A floating squeegee carrier on a floor scrubber is pressed down by two coil springs, and each spring needs a pin that guides it and limits the carrier's rise. Heights count from the top of the scrub deck on which the pin stands. The carrier is a 4 mm plate with a 15 mm hole; it normally lies at 19 to 23 mm, sinks 6 mm onto a spacer ring (10.2 mm bore, 13 mm high) round the pin's foot, and must be stopped after rising 12 mm. It also tilts and must not bind. The spring stands on the carrier, has 19 mm inside diameter, and bears on a washer at 99 mm. M6 screws hold deck and washer to the pin's ends. A snagged blade pushes the pin sideways with 150 N at carrier height. Dirty water runs over it; 2,400 a year.

Two diameters do both jobs. The lower 35 mm is a 10 mm neck, which leaves 2.5 mm all round in the carrier's hole, so the plate can tilt without a sliding fit that would jam in dirt. Above it the pin is 18 mm thick. That shoulder can't enter the 15 mm hole and stops the carrier at 35 mm, 12 mm above its normal place. The same 18 mm guides the spring with 0.5 mm to spare each side.

The length of 99 mm sets the spring's height. Each end has an M6 thread 12 mm deep.

The pin is turned from 18 mm bright bar in stainless 303, which resists the water and machines freely; the thick part keeps the bar's own surface. At the foot, 150 N × 21 mm / 85 mm³ = 37 MPa with the thread taken off.

The model, in build123d:

```python
"""Guide pin."""

import math
from build123d import *

SHEET = 4
HEAD_Z = 69  # underside of the scrub deck; this, HEAD_TOP and GUIDE_TOP count from the floor, the pin itself from the deck's top
HEAD_TOP = HEAD_Z + SHEET
GUIDE_TOP = 172
GUIDE_D = 18
GUIDE_NECK = 10


def shifted(points, by, closed=True):
    """Corners (x, y, radius) moved to the right of their way by a distance, their radii with them."""
    out = []
    for k, p in enumerate(points):
        here = Vector(p[:2])
        a = (here - Vector(points[k - 1][:2])).normalized() if closed or k else None
        b = (Vector(points[(k + 1) % len(points)][:2]) - here).normalized() if closed or k < len(points) - 1 else a
        a = b if a is None else a
        moved = here + Vector(a.Y + b.Y, -a.X - b.X) * (by / (1 + a.dot(b)))
        out.append((moved.X, moved.Y, max(p[2] + by * math.copysign(1, a.cross(b).Z), 0.5) if len(p) > 2 and p[2] else 0))
    return out


def outline(points, grow=0):
    """A face through corners (x, y) or (x, y, radius), facing +Z; grow moves its edge outward."""
    if sum(a[0] * b[1] - a[1] * b[0] for a, b in zip(points, [*points[1:], points[0]])) < 0:
        points = points[::-1]
    points, marks = shifted(points, grow), []
    for k, (x, y, r) in enumerate(points):
        here = Vector(x, y)
        a, b = ((Vector(points[j % len(points)][:2]) - here).normalized() for j in (k - 1, k + 1))
        half = math.radians(a.get_angle(b)) / 2
        marks.append((here + a * (r / math.tan(half)), here + (a + b).normalized() * (r / math.sin(half) - r), here + b * (r / math.tan(half))) if r else (here,))
    edges = []
    for mark, after in zip(marks, marks[1:] + marks[:1]):
        edges += [Edge.make_three_point_arc(*mark)] if len(mark) > 1 else []
        edges += [Edge.make_line(mark[-1], after[0])] if (mark[-1] - after[0]).length > 1e-6 else []
    return Face(Wire(edges))


def turned(profile, at=(0, 0, 0)):
    """A body of revolution about Z from corners (radius, z) or (radius, z, fillet)."""
    return Pos(at) * Solid.revolve(Plane.XZ * outline(profile), 360, Axis.Z)


GUIDE_L, GUIDE_TAP, GUIDE_DRILL, GUIDE_CHAMFER = GUIDE_TOP - HEAD_TOP, 12, 16, 0.5
GUIDE_STEP = 35

with BuildPart() as pin:
    Cylinder(GUIDE_NECK / 2, GUIDE_STEP, align=(Align.CENTER, Align.CENTER, Align.MIN))
    with Locations((0, 0, GUIDE_STEP)):
        Cylinder(GUIDE_D / 2, GUIDE_L - GUIDE_STEP, align=(Align.CENTER, Align.CENTER, Align.MIN))
    ends = pin.edges().filter_by(GeomType.CIRCLE).sort_by(Axis.Z)
    chamfer([ends[0], ends[-1]], GUIDE_CHAMFER)
    add([turned([(0, z), (3, z), (3, z + s * GUIDE_TAP), (2.5, z + s * GUIDE_TAP), (2.5, z + s * GUIDE_DRILL), (0, z + s * GUIDE_DRILL)]) for z, s in ((0, 1), (GUIDE_L, -1))], mode=Mode.SUBTRACT)

result = pin.part
```
